A steel enclosure leaves the factory with four 10 mm holes in its back for wall bolts. Until the bolts go in, or if the box is hung another way, each hole must be closed against dust and hosing. Design the closure.

The wall is 1.2 mm thick with about 0.07 mm of powder coat on each face. The closure goes in from behind the box, by hand and without tools, and must come out again when the installer wants the hole. Nothing inside the box limits it within 10 mm of the wall. Apart from the water jet it carries no load. Four per box make 80,000 a year.

Fitting by hand, sealing and coming out again all point to one soft piece that snaps in. TPE, injection moulded, does this without a separate seal.

The neck is 10.4 mm in the 10 mm hole, so it presses on the hole's edge all round. It is 1.2 mm long. The coating adds about 0.14 mm to the wall, which keeps the head pulled tight. Behind the neck a barb of 11.2 mm overlaps the hole by 0.6 mm on each side. It tapers to 8.8 mm at the tip to find the hole.

The shank is hollow from the inner end, with walls from 1 mm at the tip to about 2.4 mm at the barb, so it can fold inwards as it passes. The head is 16 mm across and 1.5 mm thick, closed, and covers 3 mm of wall round the hole. A jet from outside presses it onto its seat.

The model, in CadQuery:

```python
"""Wall plug."""

import cadquery as cq

BODY_T = 1.2
WALL_HOLE = 10


def turned(profile):
    """A round piece from its half section (radius, height)."""
    return cq.Workplane("XZ").polyline(profile).close().revolve(360, (0, 0, 0), (0, 1, 0))


hole = WALL_HOLE

r = hole / 2
neck, barb = 1.04 * r, 1.12 * r

result = turned([(0, -1.5), (r + 2, -1.5), (r + 3, -0.8), (r + 3, 0), (neck, 0), (neck, BODY_T), (barb, BODY_T),
                 (r - 0.6, 5), (r - 1.6, 5), (r - 1.8, 0), (0, 0)])
```
